A 24.75 kg spraying multicopter stands on two of these, one on each side.

- Two legs are welded on top, 136 mm apart and centred on its length. They are 20 mm aluminium tubes, notched for a 20 mm round.
- After welding and coating, a carbon tube can be bonded inside: 380 mm long, 14 mm bore, 120 GPa, ground outside to any size up to 18 mm.
- Rubber caps for a 20 mm round go over both ends and reach 3 mm beyond. The craft rests on these caps alone.
- Landing: 365 N up at each cap, at worst at its outer end.
- Stance at least 500 mm long; 620 mm at most over the caps.
- Wet fields, chemicals, stones.
- As light as the landing allows.
- 200 a year.

The legs and caps ask for a 20 mm round, so the open questions are wall and length. I choose 558 mm, 564 over the caps.

Each cap's 365 N then acts up to 204 mm from the leg's weld, which is 74 N m. A tube with a 1 mm wall has a modulus of 270 mm³ and would see 276 MPa, beyond the 240 MPa at which 6061-T6 yields. With the carbon tube inside, ground to 17.8 mm for the glue, the stiffness divides about one to two. The aluminium takes a third, 25 N m or 93 MPa. Beside a weld it bears about 105, so the wall is just enough, and a drop test must confirm it.

The alloy welds to the legs. The piece is drawn tube sawn to length, without holes that would weaken it, and is powder coated once the legs are on.

The model, in FreeCAD:

```python
"""Skid."""

import FreeCAD as App
import Part
from FreeCAD import Vector

LEG_D = 20
SKID_L = 558
SKID_WALL = 1

outside = LEG_D
bore = LEG_D - 2 * SKID_WALL
length = SKID_L

tube = Part.makeCylinder(outside / 2, length)
result = tube.cut(Part.makeCylinder(bore / 2, length, Vector(0, 0, 0), Vector(0, 0, 1)))

Part.show(result)
```
